To change the tool of a wire bonder, the operator first raises the wire clamp by a hand lever at the left of the head. It should stay where it is put.

Datum: the lever's stud; x forward, z up, y sideways from the machine's middle.

- Stud: 8 mm. A 13 mm spacer's end at y −40 and a pair of 18 mm disc springs on the other side squeeze the lever with 650 N. The two springs meet at their 8.2 mm bores, and the far one's rim bears on a spacer that cannot turn.
- A fixed 6 mm screw crosses its plane at x 18.9, z 1.7.
- The clamp's own lever has its underside at x 184, z −30, between y −34 and −29. Push it up to about z −27.
- A bracket at y −48 to −46 has a slot 7 mm wide at x 181 for a stop. It allows 3.4° of lift.
- Another lever's 4 mm pin crosses overhead at x 74.5, z 6.
- The front cover ends at x 201; the hand grips in front of it.
- Clean, dry room. 200 a year.

Everything this lever does lies in one plane, so it is a flat profile, laser cut from 5 mm 6061 aluminium and anodised. Only its holes need further work.

- **Hub:** 18 mm across, like the disc springs. The springs slip on each other at their bores before the rim slips on the hub, so friction holds the lever with about 650 N × 0.12 × (4.2 + 5.3) mm = 0.74 N m. At the front end, some 310 mm out, that costs the hand 2.4 N.
- **Dip:** the top edge drops to 3 mm below the stud's height under the crossing pin. Fully raised, it still passes 2.6 mm beneath.
- **Leg:** 9 mm wide, reaching down behind the front cover. A 3 mm dowel pressed into its reamed hole reaches sideways under the clamp's lever and rises 11 mm.
- **Stop:** an M4 thread at 181 mm radius takes a shoulder screw that runs in the bracket's slot.
- **Clearance slot:** 6.6 mm wide round the fixed screw, and longer than the lift needs, so that only the bracket stops the lever.

The model, in FreeCAD:

```python
"""Clamp lifter. It dips under the other lever's pin. Its own dowel, on a leg, lifts the clamp's lever."""

import math
import FreeCAD as App
import Part
from FreeCAD import Vector


def sin(angle):
    return math.sin(math.radians(angle))


def cos(angle):
    return math.cos(math.radians(angle))


def polar(radius, angle):
    return radius * cos(angle), radius * sin(angle)


PRESS = 0.02  # the dowel's seat is reamed so much under size
LIFTER_HUB = 9
LIFTER_STUD = 8
LIFTER_GUIDE = (19, 5, 6)
CLAMP_LIFTER_Y = (-45, -40)
CLAMP_STOP = (181, -0.3)
TOOL_LIFT = 8
CLAMP_FINGER = (184, -39.2)
CLAMP_LIFTER_NOSE = [(262, 2.5, 120), (308, -10, 22), (315, -27, 2), (310, -29, 2), (301, -17, 16), (260, -7, 110)]
Y = Vector(0, 1, 0)


def at(p, y):
    return Vector(p[0], y, p[1])


def outline(points, y):
    """The edges from the first point to the last; a third number rounds that corner."""
    edges = []
    last = None
    for i, p in enumerate(points):
        corner = at(p, y)
        start = end = corner
        if len(p) > 2:
            r = p[2]
            before = (at(points[i - 1], y) - corner).normalize()
            after = (at(points[i + 1], y) - corner).normalize()
            half = math.degrees(before.getAngle(after)) / 2
            start = corner + before * (r * cos(half) / sin(half))
            end = corner + after * (r * cos(half) / sin(half))
            middle = corner + (before + after).normalize() * (r / sin(half) - r)
        if last is not None:
            edges.append(Part.LineSegment(last, start).toShape())
        if len(p) > 2:
            edges.append(Part.Arc(start, middle, end).toShape())
        last = end
    return edges


def pull(edges, ys):
    return Part.Face(Part.Wire(edges)).extrude(Y * (max(ys) - min(ys)))


def hole(d, ys, place=(0, 0)):
    return Part.makeCylinder(d / 2, max(ys) - min(ys), at(place, min(ys)), Y)


def slot(a, b, d, ys):
    a, b = at(a, min(ys)), at(b, min(ys))
    way = (b - a).normalize() * (d / 2)
    side = way.cross(Y)
    return pull([
        Part.Arc(a + side, a - way, a - side).toShape(),
        Part.LineSegment(a - side, b - side).toShape(),
        Part.Arc(b - side, b + way, b + side).toShape(),
        Part.LineSegment(b + side, a + side).toShape(),
    ], ys)


def lifter_holes(ys):
    """The slot round the guide screw is longer than the lift."""
    radius, angle, d = LIFTER_GUIDE
    return [
        hole(LIFTER_STUD, ys),
        slot(polar(radius, angle + 1.5), polar(radius, angle - TOOL_LIFT - 1.5), d + 0.6, ys),
    ]


(x, z), leg = CLAMP_FINGER, 4.5
back = [(0, LIFTER_HUB), (30, LIFTER_HUB, 20), (56, -3, 20), (132, -3, 80), (176, 4, 80)]
belly = [(x + leg, -5.5, 6), (x + leg, z - leg, 4), (x - leg, z - leg, 4), (x - leg, -7, 6), (132, -14, 80), (52, -14, 40), (26, -LIFTER_HUB, 40), (0, -LIFTER_HUB)]

y = min(CLAMP_LIFTER_Y)
hub = Part.Arc(at((0, -LIFTER_HUB), y), at((-LIFTER_HUB, 0), y), at((0, LIFTER_HUB), y)).toShape()
part = pull(outline(back + CLAMP_LIFTER_NOSE + belly, y) + [hub], CLAMP_LIFTER_Y)
part = part.cut(hole(3 - PRESS, CLAMP_LIFTER_Y, CLAMP_FINGER))
part = part.cut(hole(4, CLAMP_LIFTER_Y, polar(*CLAMP_STOP)))
for tool in lifter_holes(CLAMP_LIFTER_Y):
    part = part.cut(tool)

result = part
Part.show(result)
```
